A small drone's folding arm holds a motor 81.5 mm from a vertical hinge post 7 mm across at its foot and 6.8 mm at the top of the hinge; 100,000 are needed a year. Heights count from the underside of the motor end, and nothing but the cover's landing leg may hang below 0, since another rotor lies there when folded. The motor's foot sits at height 8.5 on three M1.6 screws on a 12 mm circle, and its 18 mm bell turns from 3 mm above the foot. It lifts 0.8 N. Three 0.8 mm wires must run from it out through the top of the hinge. A roof boss 9.2 mm across bears on the hinge at height 12.5, and the roof's edge passes at 13.5. A separate cover closes the arm from below: a 14.6 mm disc at the hinge, heights 5.6 to 7.1, a 23 mm dish up to 3.5 under the motor, with a lug over the landing leg that reaches 14.2 mm from the motor's axis, 14° off the arm's line on the side away from the fold, and 1.4 mm screws 11.5 and 46 mm out and under the motor, 7 mm from its axis and 60° off the arm's line toward the fold. A fixed shoulder stops the open arm 4 to 9.5 mm from the pivot, on the side away from the fold.

Wires inside and a cover below suggest a channel open downward, which also leaves a straight-opening mould. I mould it in ABS. The beam is 9 mm wide and up to 12.5 mm high, and it widens toward the hinge.

Flight hardly loads it. At 14.5 mm out, where it is only 6.7 mm high, thrust bends it with 0.8 x 67 = 54 N mm, and the two side walls alone see about 2 MPa. Knocks matter more, so the walls thicken from 1 mm to 1.7 mm at the root. Inside the eye, webs tie the hub to the rim, and a 2.8 mm strut backs the wall that meets the shoulder.

The motor stands on a 1.2 mm floor in a 23 mm cup, whose rim ends level with the bell's lower edge. Windows in the cup's floor and in the top of the eye let the wires through. The bore tapers as the post does, from 7.17 mm at height 7.1 to 7.06 mm at the top, which leaves about 0.25 mm for a free turn. Bosses with 1.1 mm pilots take the cover's screws.

CAD program (build123d, mm):

```python
"""Front left arm."""

import math
from collections import namedtuple
from functools import cache, partial
from build123d import *

WALL = 1.0
DRAFT = 1.0
FINE_DRAFT = 0.6  # ribs, bosses and bores
PLAY = 0.1
Screw = namedtuple("Screw", "d head head_h pilot clear boss well")
SMALL = Screw(d=1.4, head=2.7, head_h=1.15, pilot=1.1, clear=1.6, boss=3.1, well=3.1)
SHELF_TOP = 31.4
Arm = namedtuple("Arm", "pivot z sweep reach fold root_z root_top rise drop lug lug_in leg shelf")  # an arm folds until its cup meets the body
FRONT = Arm(pivot=(25.5, -36), z=28, sweep=-33, reach=81.5, fold=117.15, root_z=5.6, root_top=12.3, rise=(18, 22), drop=(14.5, 20.5), lug=-14, lug_in=0, leg=28, shelf=SHELF_TOP)
BEAM_HALF, BEAM_Z, BEAM_TOP, BEAM_EDGE, BEAM_BEVEL = 4.5, 0.5, 13, 1.5, 30
EYE_R, EYE_RISE, EYE_PLATE = 7.3, 0.2, 1.5
FLARE_HALF, FLARE_IN, FLARE_OUT = 7.1, 9, 18  # the beam widens into the eye over these lengths
CUP_R, CUP_SEAM, CUP_TOP, CUP_WALL = 11.5, 3.5, 11.5, 1.2
MOTOR_SEAT, MOTOR_FLOOR = 8.5, 1.2
LUG = [(9.5, -4.4), (14.2, -2.9), (14.2, 2.9), (9.5, 4.4)]
LUG_ROOM = [(11.6, -2.5), (13, -2), (13, 2), (11.6, 2.5)]
COVER_SCREWS = [(11.5, -0.7), (46, 0)]  # along and across the beam
COVER_WELL = 1.3
ROOT_WALL, ROOT_END = 1.7, 34  # wall of the channel at its root, and where it has thinned to WALL
WIRE_R = 5.45
WIRE_ANGLE = 160
POST_BORE = 7.2
HUB_D = 9.3
BRACE_T = 1.6
STRUT_T = 2.8
MOTOR_PCD = 12
MOTOR_THREAD = 1.6
CUT = Mode.SUBTRACT
ON_BASE = (Align.CENTER, Align.CENTER, Align.MIN)


def slope(degrees):
    return math.tan(math.radians(degrees))


def polar(r, degrees, centre=(0, 0)):
    return centre[0] + r * math.cos(math.radians(degrees)), centre[1] + r * math.sin(math.radians(degrees))


def turned(points, degrees, centre=(0, 0)):
    c, s = polar(1, degrees)
    return [(centre[0] + x * c - y * s, centre[1] + x * s + y * c) for x, y in points]


def span(x0, x1, y0, y1):
    return [(x0, y0), (x1, y0), (x1, y1), (x0, y1)]


def centred(size, x=0, y=0):
    return span(x - size[0] / 2, x + size[0] / 2, y - size[1] / 2, y + size[1] / 2)


def bar(a, b, thick):
    """Plan of a wall from a to b."""
    return turned(span(0, math.dist(a, b), -thick / 2, thick / 2), math.degrees(math.atan2(b[1] - a[1], b[0] - a[0])), a)


def inset(points, by):
    """The outline with each of its sides moved inward."""
    sides = list(zip(points, points[1:] + points[:1]))
    hand = math.copysign(1, sum(a[0] * b[1] - a[1] * b[0] for a, b in sides))
    normals = [Vector(a[1] - b[1], b[0] - a[0]).normalized() * hand for a, b in sides]
    shifts = [(m + n) * (by / (1 + m.dot(n))) for m, n in zip(normals[-1:] + normals, normals)]
    return [(x + s.X, y + s.Y) for (x, y), s in zip(points, shifts)]


def sketch(points, z=0, r=0, on=Plane.XY):
    """An outline at height z over a plane, its sharp corners rounded to r."""
    face = Face(Wire.make_polygon([(x, y, z) for x, y in points]))
    if r:
        bend = lambda a, b, c: (Vector(*b) - Vector(*a)).get_angle(Vector(*c) - Vector(*b))
        sharp = [b for a, b, c in zip(points[-1:] + points, points, points[1:] + points[:1]) if bend(a, b, c) > 30]
        face = face.fillet_2d(r, [v for v in face.vertices() if any(math.dist((v.X, v.Y), p) < 1e-5 for p in sharp)])
    return on * face


def pad(points, z0, z1, draft=DRAFT, r=0, on=Plane.XY, mode=Mode.ADD):
    """Extrudes an outline from z0 to z1; it narrows on the way by the draft."""
    if not draft:
        return extrude(sketch(points, z0, r, on), z1 - z0, on.z_dir, mode=mode)
    lean = abs(z1 - z0) * slope(draft)
    return loft([sketch(points, z0, r, on), sketch(inset(points, lean), z1, r and r - lean, on)], ruled=True, mode=mode)


def boss(spots, d, z0, z1, draft=FINE_DRAFT, on=Plane.XY, mode=Mode.ADD):
    """Round bosses from z0, where they are d across, to z1."""
    radii = [d / 2, d / 2 - abs(z1 - z0) * slope(draft)][:: 1 if z1 > z0 else -1]
    with Locations(*[on.location * Pos(x, y, min(z0, z1)) for x, y in spots]):
        if draft:
            Cone(*radii, abs(z1 - z0), align=ON_BASE, mode=mode)
        else:
            Cylinder(d / 2, abs(z1 - z0), align=ON_BASE, mode=mode)


pocket, bore = partial(pad, mode=CUT), partial(boss, mode=CUT)
hole, window = partial(bore, draft=0), partial(pocket, draft=0)


def profile(points, half=60, on=Plane.YZ, mode=Mode.ADD):
    """A side view, extruded right across."""
    pad(points, -half, half, 0, on=on, mode=mode)


def outer_flare(s):
    return FLARE_HALF - (FLARE_HALF - BEAM_HALF) * min(s / FLARE_OUT, 1)


def beam_section(arm, s, wall):
    inner = FLARE_HALF - (FLARE_HALF - BEAM_HALF) * min(s / FLARE_IN, 1)
    if wall and s < ROOT_END:
        wall += ROOT_WALL - WALL
    top = arm.root_top + (BEAM_TOP - arm.root_top) * min(max((s - arm.rise[0]) / (arm.rise[1] - arm.rise[0]), 0), 1) - wall
    low = -2 - wall
    side = lambda half, z: half - wall - (z - BEAM_Z) * slope(DRAFT)
    face = sketch([(-side(outer_flare(s), low), low), (side(inner, low), low), (side(inner, top), top), (-side(outer_flare(s), top), top)], s, on=Plane.YZ)
    return face.fillet_2d(max(BEAM_EDGE - wall, 0.3), face.vertices().sort_by(Axis.Z)[2:])


@cache
def beam_form(arm, wall):
    stations = sorted({0, FLARE_IN, FLARE_OUT, *arm.rise, ROOT_END if wall else 0, arm.reach - 8})
    with BuildPart() as beam:
        loft([beam_section(arm, s, wall) for s in stations], ruled=True)
    return beam.part


def underside(arm, lift=0):
    """Side view of the beam's lower edge, from behind the eye to beyond the cup."""
    return [(-12, arm.root_z + lift), (arm.drop[0] + lift / 3, arm.root_z + lift), (arm.drop[1] + lift / 3, BEAM_Z + lift), (arm.reach + 20, BEAM_Z + lift)]


def below(line):
    return line + [(line[-1][0], -40), (line[0][0], -40)]


def at_cup(arm, points):
    return turned([(r - arm.lug_in, t) for r, t in points], arm.lug, (arm.reach, 0))


def motor_spots(arm):
    return [polar(MOTOR_PCD / 2, a, (arm.reach, 0)) for a in (0, 120, 240)]


def cover_screws(arm):
    """Place of each screw of the cover, and the height of the cover's underside there."""
    cup = polar(7, -math.copysign(60, arm.lug), (arm.reach, 0))
    return list(zip([*COVER_SCREWS, cup], (arm.root_z, BEAM_Z, 0)))


@cache
def arm_part(arm):
    """A channel, open below, from the hollow eye to the motor cup."""
    eye, cup, top = [(0, 0)], [(arm.reach, 0)], arm.root_top + EYE_RISE
    floor_z = MOTOR_SEAT - MOTOR_FLOOR
    with BuildPart() as channel:
        add(beam_form(arm, WALL))
        bore(cup, 2 * (CUP_R + 1.6), floor_z - 0.2, BEAM_TOP + 1, -DRAFT)
    with BuildPart() as part:
        add(beam_form(arm, 0))
        profile(below(underside(arm)), on=Plane.XZ, mode=CUT)
        hole(cup, 2 * (CUP_R + PLAY), -1, CUP_SEAM)
        bore(cup, 2 * CUP_R - 0.5, CUP_TOP - 0.7, BEAM_TOP + 1, -BEAM_BEVEL)
        hole(eye, 2 * (EYE_R + PLAY), 0, arm.root_z + EYE_PLATE)
        boss(eye, 2 * EYE_R, arm.root_z + EYE_PLATE, top, DRAFT)
        # motor cup with its bevelled rim, and the hollow lug over the leg
        rim = CUP_R - (CUP_TOP - CUP_SEAM) * slope(DRAFT)
        with BuildSketch(Plane.XZ):
            with Locations((arm.reach, 0)):
                Polygon((0, CUP_SEAM), (CUP_R, CUP_SEAM), (rim, CUP_TOP - 0.6), (rim - 0.6, CUP_TOP), (0, CUP_TOP), align=None)
        revolve(axis=Axis((arm.reach, 0, 0), (0, 0, 1)))
        loft([sketch(at_cup(arm, LUG), CUP_SEAM), sketch(at_cup(arm, inset(LUG, 0.15)), CUP_TOP - 1.6)], ruled=True)
        bore(cup, 2 * (CUP_R - CUP_WALL - 0.25), MOTOR_SEAT, CUP_TOP + 1, -DRAFT)
        bore(cup, 2 * (CUP_R - CUP_WALL), CUP_SEAM - 1, floor_z, DRAFT)
        if arm is FRONT:
            pocket(at_cup(arm, LUG_ROOM), CUP_SEAM - 1, CUP_TOP + 1, -FINE_DRAFT)
        add(channel.part, mode=CUT)
        # eye: hub, its webs to the rim, to the wall that meets the stop and to the first boss, wire room and wire exit
        bore(eye, 2 * (EYE_R - WALL), arm.root_z, arm.root_top - ROOT_WALL + 0.15, DRAFT)
        boss(eye, HUB_D - PLAY, arm.root_z + EYE_PLATE, arm.root_top - 0.3, -FINE_DRAFT)
        knot = (COVER_SCREWS[0][0] - SMALL.well / 2 - WALL - PLAY - STRUT_T / 2, COVER_SCREWS[0][1])
        webs = [bar(eye[0], end, BRACE_T) for end in (polar(EYE_R - WALL / 2, -75), polar(EYE_R - WALL / 2, -135), knot)]
        strut = bar((knot[0], 0.2), (knot[0], WALL - outer_flare(knot[0])), STRUT_T)
        for web in (*webs, strut):
            pad(web, arm.root_z + EYE_PLATE, arm.root_top - 0.6, -FINE_DRAFT)
        pad(bar(knot, COVER_SCREWS[0], BRACE_T), arm.root_z + COVER_WELL + WALL + PLAY, arm.root_top - 0.6, -FINE_DRAFT)
        bore(eye, POST_BORE, arm.root_z, top + 1)
        window(turned(span(WIRE_R - 0.75, WIRE_R + 0.55, -2.3, 2.3), WIRE_ANGLE - 5), arm.root_top - 2.5, top + 1, r=0.6)
        # motor seat and bosses of the cover
        hole(motor_spots(arm), MOTOR_THREAD + 0.2, floor_z - 1, MOTOR_SEAT + 1)
        hole(cup, 5, floor_z - 1, MOTOR_SEAT + 1)
        window(centred((3, 4), arm.reach - 7.6), floor_z - 1, MOTOR_SEAT + 1, r=1)
        for (spot, z), roof in zip(cover_screws(arm), (arm.root_top - WALL, BEAM_TOP - WALL, floor_z)):
            boss([spot], SMALL.boss, z + COVER_WELL + WALL, roof + 0.2, -FINE_DRAFT)
            hole([spot], SMALL.pilot, z, min(roof, z + 8))
    return part.part


result = arm_part(FRONT)
```
